Needed: the first toothed part of a robot's wheel drive, fitted to the shaft of a small brushed motor.

- Shaft: 2 mm across, with a flat 0.5 mm from its axis over the last 4 mm. The flat ends in a shoulder, which is the datum.
- The motor has an encoder on its tail, so the part must go on with a light push.
- Mating gear: acetal, module 0.5, 23 teeth, 20°, shift −0.3, on a shaft 8.25 mm away. Its teeth lie from 0.85 to 3.85 mm beyond the shoulder.
- The gearbox lid is 4.2 mm beyond the shoulder.
- Reduction 2.3:1.
- Up to 15 N mm in both directions, and up to 6,000 rpm.
- Greased box, indoors.
- 200,000 a year, two for each robot.

A round press fit tight enough to carry the torque would need a hard push, and the encoder would take it. The shaft's flat solves this: a D-shaped bore carries the torque by its form, and an undersize of 0.02 mm only keeps the pinion from sliding. That lets me mould it in nylon, which runs well on the acetal gear.

The ratio gives ten teeth. So few would be undercut and weak at the root, so I shift the profile by +0.3, which the mating gear's −0.3 allows for. The wall between bore and tooth root is then about 1 mm. The tooth force is 15 N mm / 2.5 mm = 6 N, or some 13 MPa at the root over the 3 mm shared face. The pinion is 4 mm long, seats on the shoulder, covers the whole mating face and stays 0.2 mm off the lid. A small lead-in helps it onto the shaft.

The model, in build123d:

```python
"""Wheel pinion. It pushes onto the shaft's flat up to the shoulder, which spares the encoder a heavy press"""

import math
from build123d import *

DRAFT = 0.6
WHEEL_TRAIN = [(0.7, 36, 12, 162), (0.6, 40, 12, 170), (0.6, 32, 12, 162), (0.5, 23, 10, 210)]
SHIFT = 0.3
BACKLASH = 0.14
WHEEL_MOTOR = (24.4, 30.8, 2, 6.4, 17, 3)
SHAFT_FLAT = 0.5
PINION_L = 4
PINION_GRIP = 0.02


def outline(points, r=0):
    """A polygon with corners of radius r; a third number is that corner's own radius."""
    with BuildSketch() as sketch:
        Polygon(*(p[:2] for p in points), align=None)
        for p in points:
            if radius := p[2] if len(p) > 2 else r:
                fillet(sketch.vertices().sort_by_distance((p[0], p[1], 0))[0], radius)
    return sketch.face()


def rect(x0, x1, y0, y1, r=0):
    return outline([(x0, y0), (x1, y0), (x1, y1), (x0, y1)], r)


def prism(face, z0, z1, draft=DRAFT):
    """The face, laid at z0 and extruded to z1; it narrows on its way by the draft."""
    solid = Solid.extrude(Pos(0, 0, z0) * face.face(), (0, 0, z1 - z0))
    walls = [f for f in solid.faces() if abs(f.normal_at().Z) < 0.5]
    return solid.draft(walls, Plane((0, 0, z0), z_dir=(0, 0, z1 - z0)), draft) if draft else solid


def block(x0, x1, y0, y1, z0, z1, draft=0, r=0):
    return prism(rect(x0, x1, y0, y1, r), z0, z1, draft)


def turned(profile, x=0, y=0, r=0):
    """A profile of (radius, z) points, revolved about the upright through x, y."""
    return Pos(x, y) * Solid.revolve(Plane.XZ * outline(profile, r), 360, Axis.Z)


def bore(x, y, d, mouth, floor, lead=0.3):
    """A hole with a lead-in chamfer at its mouth."""
    return turned([(0, mouth), (d / 2 + lead, mouth), (d / 2, mouth + math.copysign(lead, floor - mouth)), (d / 2, floor), (0, floor)], x, y)


def tan(degrees):
    return math.tan(math.radians(degrees))


def polar(r, degrees, about=(0, 0)):
    return about[0] + r * math.cos(math.radians(degrees)), about[1] + r * math.sin(math.radians(degrees))


def teeth(module, count, shift=0.0):
    """Involute teeth of 20 degrees, the first on +x; each flank is an arc through three points of the involute."""
    pitch = module * count / 2
    base, tip, root = pitch * math.cos(math.radians(20)), pitch + module * (1 + shift), pitch - module * (1.25 - shift)
    involute = lambda r: math.tan(a := math.acos(min(base / r, 1))) - a
    half = lambda r: math.degrees((math.pi / 2 + 2 * shift * tan(20) - BACKLASH / 2) / count + involute(pitch) - involute(r))
    radii, points = (root, (root + tip) / 2 + 0.1 * module, tip), []
    for k in range(count):
        points += [polar(r, 360 * k / count - half(r)) for r in radii] + [polar(r, 360 * k / count + half(r)) for r in radii[::-1]]
    edges = []
    for k in range(0, len(points), 3):
        edges += [Edge.make_three_point_arc(*points[k:k + 3]), Edge.make_line(points[k + 2], points[(k + 3) % len(points)])]
    return Face(Wire(edges))


def pinion_teeth(stage):
    return teeth(stage[0], stage[2], SHIFT)


with BuildPart() as part:
    extrude(pinion_teeth(WHEEL_TRAIN[3]), PINION_L, dir=(0, 0, 1))
    add(bore(0, 0, WHEEL_MOTOR[2] - PINION_GRIP, 0, PINION_L, 0.2) & block(-2, SHAFT_FLAT, -2, 2, 0, PINION_L), mode=Mode.SUBTRACT)

result = part.part
```
